- Closes the back of a robot's wrist, where the tool motor's leads are tied down. 400 a year.
- Datum: centre of the flat seat, 45 mm behind the wrist's pitch axis; y runs parallel to that axis.
- The seat is 86 mm in x by 69 mm in y, with M3 threads at (0, ±21).
- Two windows in the seat must be covered: x from 9 to 31 mm on either side, y within ±20 mm.
- Leads and their tie stand up to 15 mm above the seat.
- The wrist swings ±120° in a fork. Its legs are at y = ±37 mm and its floor is 81 mm from the pitch axis.
- Indoors, dry; light knocks only.

The swing in the fork decides the shape. I make a cup of 76 × 60 mm at the seat, which covers both windows and leaves 7 mm to each leg. It is 26 mm high, with 23.5 mm inside for the 15 mm of leads.

Its end is then 71 mm from the pitch axis. A square edge would sweep a radius of about 80 mm, only 1 mm from the fork's floor. An 11 mm rounding brings that down to about 77 mm.

The cover is moulded in ABS with 2.5 mm walls and 3° of draft. Each screw sits at the bottom of a well on a 3 mm seat, so a short M3 is enough and no head stands out in the fork. The wells' bosses run into the side walls, which stiffens them. Everything draws in one direction, so the mould needs no slides.

CAD program (CadQuery, mm):

```python
"""Wrist cover."""

import math
import cadquery as cq

COVER_WALL, COVER_SEAT, WELL_R, BOSS_R = 2.5, 3, 3.3, 5.2
CLEAR = {2.5: 2.9, 3: 3.4, 4: 4.5, 5: 5.5, 6: 6.6, 8: 9}

WRIST_COVER, WRIST_COVER_HEIGHT, WRIST_COVER_SCREWS = (76, 60, 14), 26, [(0, -21), (0, 21)]


def outline(length, width, r):
    return cq.Sketch().rect(length, width).vertices().fillet(r)


def inset(rim, by):
    """The outline moved inward."""
    length, width, r = rim
    return length - 2 * by, width - 2 * by, r - by


def drafted(rim, height, edge, draft):
    """A prism that is widest at its foot, with its upper edge rounded."""
    top = inset(rim, height * math.tan(math.radians(draft)))
    return (
        cq.Workplane("XY")
        .placeSketch(outline(*rim), outline(*top).moved(cq.Location((0, 0, height))))
        .loft(ruled=True)
        .faces(">Z")
        .edges()
        .fillet(edge)
    )


def to_wall(rim, point, height):
    """A lug from a screw to the nearest wall."""
    x, y = point
    wall = math.copysign(rim[1] / 2, y)
    reach = abs(wall - y)
    low, high = [BOSS_R + z * math.tan(math.radians(1)) for z in (-1, height)]
    return (
        cq.Workplane("XY", origin=(x, (y + wall) / 2, -1))
        .slot2D(reach + 2 * low, 2 * low, 90)
        .workplane(offset=height + 1)
        .slot2D(reach + 2 * high, 2 * high, 90)
        .loft(ruled=True)
    )


rim = WRIST_COVER
height = WRIST_COVER_HEIGHT
edge = 11
screws = WRIST_COVER_SCREWS
draft = 3

# The hollow leaves a boss at each screw, joined to the wall
inside = drafted(inset(rim, COVER_WALL), height - COVER_WALL, edge - COVER_WALL, draft)
for p in screws:
    inside = inside.cut(to_wall(rim, p, height))

# A well for each screw
lean = height * math.tan(math.radians(1))
well = (
    cq.Workplane("XZ")
    .polyline([
        (0, 0),
        (CLEAR[3] / 2, 0),
        (CLEAR[3] / 2, COVER_SEAT),
        (WELL_R, COVER_SEAT),
        (WELL_R + lean, height + 1),
        (0, height + 1),
    ])
    .close()
    .revolve(360, (0, 0, 0), (0, 1, 0))
)

result = drafted(rim, height, edge, draft).cut(inside)
for x, y in screws:
    result = result.cut(well.translate((x, y, 0)))
```
